- Holds four D cells (34.2 x 61.5 mm at most) in the floor of a ball launcher. They go in from below.
- Datum: tray middle in plan, x rearward; heights from the table.
- Floor opening: x −86.5 to 73, y ±36.4. The housing closes round the tray and can grip an edge between heights 4.3 and 6.4, with stops at x −88.5 and 77. Sideways it leaves y ±37.5 for the walls and ±41.4 for that edge.
- Door: two tongues 12 mm wide at y ±22 on the rear edge, which reach x 76.5 and height 6.1, and an M3 screw at x −79.5, in a cup that rises to height 6.6 and is 10.2 mm wide there. It carries the cells' weight.
- Contact strips: feet at height 43.7, screws (2.2 mm) at x ±17.5 and ±52.5, y ±24.5. Leaves 9 mm wide hang down 29 to 34 mm from the middle and press with about 3 N.
- A cover over the strips screws on at x ±35, y 0, height 43.7.
- Fuse: a strap of 5 x 21 x 1.1 mm, soldered to the tag of the plus strip (the end strip at x −52.5, y −24.5). It lies under the cover at x −59, from y −24.5 to −3.5, with its underside at height 44.2, and needs support there.
- 10,000 a year.

With four cells side by side at 35 mm pitch, the row is 139 mm long. The room inside is 143 x 70.4 mm and leaves 4.4 mm at each cell end for the contact leaves.

I mould it in ABS as an inverted box with 2 mm walls. The roof starts at 38.7 mm, just above the cells. Two thin ribs hang from it, cut to the cells' curve, so each cell finds its place without looking.

Which way round it goes is another matter: the ribs take a cell either way, and a reversed cell is charged by the other three and can leak or burst. So the roof's underside has a + and a − for each cell, 6 mm across, at y ±19. The plus is at y −19 for the cells at x −52.5 and 17.5, and at y 19 for those at x −17.5 and 52.5. The signs are sunk, by 0.4 mm, as the largest cells pass only 0.2 mm below the roof.

A 2 mm flange round the open side is what the housing grips, so the tray needs no screws of its own. The strips are screwed on top, outside the cell room, and their leaves reach down through slots in the roof. Small bosses bring strips and cover to height.

The rear edge has notches for the door's tongues. The door screw will be undone often, so its boss has a hole for a pressed-in metal thread.

CAD program (build123d, mm):

```python
"""Battery tray."""

import functools
import math
from build123d import *

def polar(radius, angle, centre=(0, 0)):
    return (centre[0] + radius * math.cos(math.radians(angle)), centre[1] + radius * math.sin(math.radians(angle)))


def bearing(start, end):
    return math.degrees(math.atan2(end[1] - start[1], end[0] - start[0]))


def slope(angle):
    return math.tan(math.radians(angle))


FINE_DRAFT = 0.6  # ribs, bosses and bores
LEAD = 0.3
PILOT_D = 2.4
CELL_D = 34.2
CELL_PITCH = 35
CELLS = 4
TRAY_FOOT = 4.3
TRAY_ROOF = 38.7
TRAY_WALL = 2
TRAY_ROOM = (71.5, 35.2)
TRAY_FLANGE = (-88.5, 77, 41)
DOOR_SCREW = -79.5
DOOR_CUP = (4.8, 6.6)
TONGUES = (-22, 22)
TONGUE_WIDTH = 12
CELL_ROW = [(k - (CELLS - 1) / 2) * CELL_PITCH for k in range(CELLS)]
CELL_LEVEL = TRAY_FOOT + CELL_D / 2
SIGN = (6, 1.2, 0.4)  # polarity signs: length and width of a stroke, and depth
SIGN_Y = 19
CONTACT_T = 0.5
CONTACT_WIDTH = 9
CONTACT_LEVEL = 43.7
CONTACT_SCREW = 24.5
CONTACT_TAG = 9
CONTACT_SCREWS = [(x, side * CONTACT_SCREW) for side in (-1, 1) for x in CELL_ROW]
CONTACT_TOP = CONTACT_LEVEL + CONTACT_T
COVER_SCREWS = [(way * CELL_PITCH, 0) for way in (-1, 1)]
FUSE_SIZE = (5, 21, 1.1)  # a strap on the plus contact's tag
FUSE = (CELL_ROW[0] - CONTACT_TAG + FUSE_SIZE[0] / 2, -CONTACT_SCREW)


def outline(*corners):
    """A polygon; a corner given as (x, y, r) is rounded."""
    with BuildSketch() as shape:
        Polygon(*[c[:2] for c in corners], align=None)
        for c in corners:
            if len(c) > 2:
                fillet(shape.vertices().sort_by_distance((c[0], c[1], 0))[0], c[2])
    return shape.sketch if shape.sketch.face().normal_at().Z > 0 else Sketch([-shape.sketch.face()])


def oblong(x0, y0, x1, y1, r=0):
    (x0, x1), (y0, y1) = sorted((x0, x1)), sorted((y0, y1))
    return outline(*[(x, y, r) if r else (x, y) for x, y in ((x0, y0), (x1, y0), (x1, y1), (x0, y1))])


def disc(at, r):
    with BuildSketch() as shape:
        with Locations(at):
            Circle(r)
    return shape.sketch


def belt(*wheels):
    """The taut outline round circles (centre, r), listed anticlockwise."""
    pairs = list(zip(wheels, wheels[1:] + wheels[:1]))
    normals = [bearing(a, b) - math.degrees(math.acos((ra - rb) / math.dist(a, b))) for (a, ra), (b, rb) in pairs]
    with BuildSketch() as shape:
        with BuildLine():
            for ((a, ra), (b, rb)), out, before in zip(pairs, normals, normals[-1:] + normals):
                CenterArc(a, ra, before, (out - before) % 360)
                Line(polar(ra, out, a), polar(rb, out, b))
        make_face()
    return shape.sketch


def drawn(sketch, start, end, draft=FINE_DRAFT):
    """The sketch drawn along Z from start to end, narrowing by the draft."""
    with BuildPart() as prism:
        extrude(sketch, amount=abs(end - start), dir=(0, 0, 1), taper=draft)
    return Pos(0, 0, start) * (prism.part if end > start else prism.part.mirror(Plane.XY))


def taper(at, d, wide, narrow, draft=FINE_DRAFT):
    """A round pin along Z that has the diameter d at its narrow end."""
    plane = Plane((*at, narrow), z_dir=(0, 0, wide - narrow))
    length = abs(wide - narrow)
    return Solid.make_cone(d / 2, d / 2 + length * slope(draft), length, plane) if draft else Solid.make_cylinder(d / 2, length, plane)


def pad(sketch, start, end, draft=FINE_DRAFT):
    add(drawn(sketch, start, end, draft))


def pocket(sketch, mouth, floor, draft=FINE_DRAFT):
    add(drawn(sketch, mouth, floor, draft), mode=Mode.SUBTRACT)


def boss(places, d, root, tip, draft=FINE_DRAFT):
    add([taper(at, d, root, tip, draft) for at in places])


def bore(places, d, mouth, floor, lead=0.0, draft=0):
    """Holes along Z, with a lead-in chamfer at the mouth."""
    add([taper(at, d, mouth, floor, draft) for at in places], mode=Mode.SUBTRACT)
    if lead:
        add([taper(at, d, mouth, mouth + math.copysign(lead, floor - mouth), 45) for at in places], mode=Mode.SUBTRACT)


def pilot(places, mouth, floor, d=PILOT_D):
    """Cored holes for tapping screws; d is the size at the mouth."""
    bore(places, d - 2 * abs(floor - mouth) * slope(FINE_DRAFT), mouth, floor, draft=FINE_DRAFT)
    bore(places, d, mouth, mouth + math.copysign(LEAD, floor - mouth), draft=45)


def across(sketch, plane, half):
    """The sketch laid on a plane and drawn out to both sides."""
    with BuildPart() as prism:
        extrude(plane * sketch, amount=half, both=True)
    return prism.part


def rib(start, end, thick=1.8):
    return belt((start, thick / 2), (end, thick / 2))


def tray_room(grown=0.0):
    x, y = TRAY_ROOM[0] + grown, TRAY_ROOM[1] + grown
    return drawn(oblong(-x, -y, x, y, 1 + grown), TRAY_FOOT, TRAY_ROOF + grown, 1)


def tray_reliefs():
    """Room for the door's tongues and for its screw cup."""
    half = TONGUE_WIDTH / 2 + 0.5
    notches = [drawn(oblong(TRAY_ROOM[0] - 2, y - half, TRAY_FLANGE[1] + 1, y + half), TRAY_FOOT, TRAY_FOOT + 3.2, 3) for y in TONGUES]
    return [*notches, taper((DOOR_SCREW, 0), 10.8, TRAY_FOOT, DOOR_CUP[1], 3), taper((DOOR_SCREW, 0), 4, DOOR_CUP[1], DOOR_CUP[1] + 6, 0)]


@functools.cache
def make_battery_tray():
    roof, (front, rear, half) = TRAY_ROOF + TRAY_WALL, TRAY_FLANGE
    with BuildPart() as tray:
        add(tray_room(TRAY_WALL))
        pad(oblong(front, -half, rear, half, 2), TRAY_FOOT, TRAY_FOOT + TRAY_WALL, 0)
        boss([(DOOR_SCREW, 0)], 14.4, TRAY_FOOT, DOOR_CUP[1] + 2)
        boss([(DOOR_SCREW, 0)], 8.4, DOOR_CUP[1], DOOR_CUP[1] + 7.5)
        add(tray_room(), mode=Mode.SUBTRACT)
        add(tray_reliefs(), mode=Mode.SUBTRACT)
        with BuildPart(mode=Mode.PRIVATE) as saddles:
            for y in (-14, 14):
                pad(oblong(-TRAY_ROOM[0] - 0.5, y - 0.9, TRAY_ROOM[0] + 0.5, y + 0.9), TRAY_ROOF + 0.5, TRAY_ROOF - 10)
            for x in CELL_ROW:
                add(across(disc((x, CELL_LEVEL), CELL_D / 2 + 0.1), Plane.XZ, 20), mode=Mode.SUBTRACT)
        add(saddles.part)
        length, width, depth = SIGN
        for k, x in enumerate(CELL_ROW):
            plus = SIGN_Y * (-1) ** (k + 1)  # neighbouring cells lie in opposite directions
            for y, w, h in ((plus, length, width), (plus, width, length), (-plus, length, width)):
                pocket(oblong(x - w / 2, y - h / 2, x + w / 2, y + h / 2), TRAY_ROOF, TRAY_ROOF + depth)
        boss(CONTACT_SCREWS + COVER_SCREWS, 5, roof, CONTACT_LEVEL)
        pilot(CONTACT_SCREWS + COVER_SCREWS, CONTACT_LEVEL, TRAY_ROOF, 1.8)
        pad(rib(*[(FUSE[0], FUSE[1] + y) for y in (7, FUSE_SIZE[1] - 1)], 1.4), roof, CONTACT_TOP)
        for x, y in CONTACT_SCREWS:
            inner, outer = math.copysign(28.5, y), math.copysign(34.4, y)
            pocket(oblong(x - CONTACT_WIDTH / 2 - 0.3, inner, x + CONTACT_WIDTH / 2 + 0.3, outer), roof, TRAY_ROOF, 0)
    return tray.part


result = make_battery_tray()
```
